Job: hold the top of a coil spring that presses a wheel lever down, and end the lever's upward travel. Measure from the underside of the deck above. The spring's upper end must lie 94.2 mm below it, and the floor of the lever's pocket 54 mm further down.

The springs are 22 mm outside; the tighter kind is 16 mm inside. They must not buckle or wander. The lever rises 9.6 mm at this point, tilting by 4.8 to 6.4 degrees, and then has to meet a rubber foot, 10 mm across and 3 mm high, that you carry. In the worst case spring and foot together bring 710 N. An M6 screw comes down through the deck and reaches 11.2 mm below it. We need 1,800 a year, three to a robot, for indoor use.

One turned piece does both jobs. A 25.4 mm body, left at bar size, fills the 94.2 mm and gives the 22 mm spring a full shoulder. Below it a 14 mm spigot runs down inside the spring, with 1 mm of room all round in the tighter kind.

The spigot's length sets the end of travel. At 41 mm it stops 13 mm above the lever's pocket. The 3 mm rubber foot on its end leaves 10 mm, just more than the 9.6 mm of lift. The lever's tilt makes up the rest: it raises the pocket's floor by about 0.4 mm more under the foot's outer edge, which is where they meet. Even all 710 N at that edge, 5 mm off the spigot's axis, would make only 710 / 154 + 710 x 5 / 269 = 18 MPa, so strength does not choose the metal. 6061 bar is light and turns quickly.

The M6 thread is 14 mm deep, so the screw's 11.2 mm never reaches its end. A chamfer at the spigot's tip helps the spring on.

The part in CadQuery (millimetres):

```python
"""Spring seat."""

import cadquery as cq

WALL = 3  # shells and covers
BAY_FLOOR = 232
PLATE = 4.76
FLOOR_Z = 45
DECK_Z = BAY_FLOOR - WALL
LEVER_H = 19.05
BUFFER_H = 15
PIVOT_Z = FLOOR_Z + BUFFER_H + LEVER_H / 2  # low, so that the blow of a step lifts the castor
SPRING_L = 54
SPRING_POCKET = (23, 3)
SPRING_Z = PIVOT_Z + LEVER_H / 2 - SPRING_POCKET[1]
SEAT_D, SEAT_SPIGOT, SEAT_L = 25.4, (14, 41), DECK_Z - PLATE - SPRING_Z - SPRING_L
TAP_DRILL = {3: 2.5, 4: 3.3, 5: 4.2, 6: 5, 8: 6.8, 10: 8.5}


def tapped(body, d, depth):
    """A blind thread and the drilled hole under it."""
    body = body.faces(">Z").workplane(origin=(0, 0, 0)).hole(d, depth)
    return body.faces(">Z").workplane(origin=(0, 0, 0)).hole(TAP_DRILL[d], depth + 0.5 * d)


def seat_body():
    """The spring bears on z = 0; the spigot guides it and carries the bump stop."""
    d, length = SEAT_SPIGOT
    return (
        cq.Workplane("XY")
        .circle(SEAT_D / 2)
        .extrude(SEAT_L)
        .faces("<Z")
        .workplane(origin=(0, 0, 0))
        .circle(d / 2)
        .extrude(length)
        .faces("<Z")
        .edges()
        .chamfer(1)
    )


seat = tapped(seat_body(), 6, 14)

result = seat
```
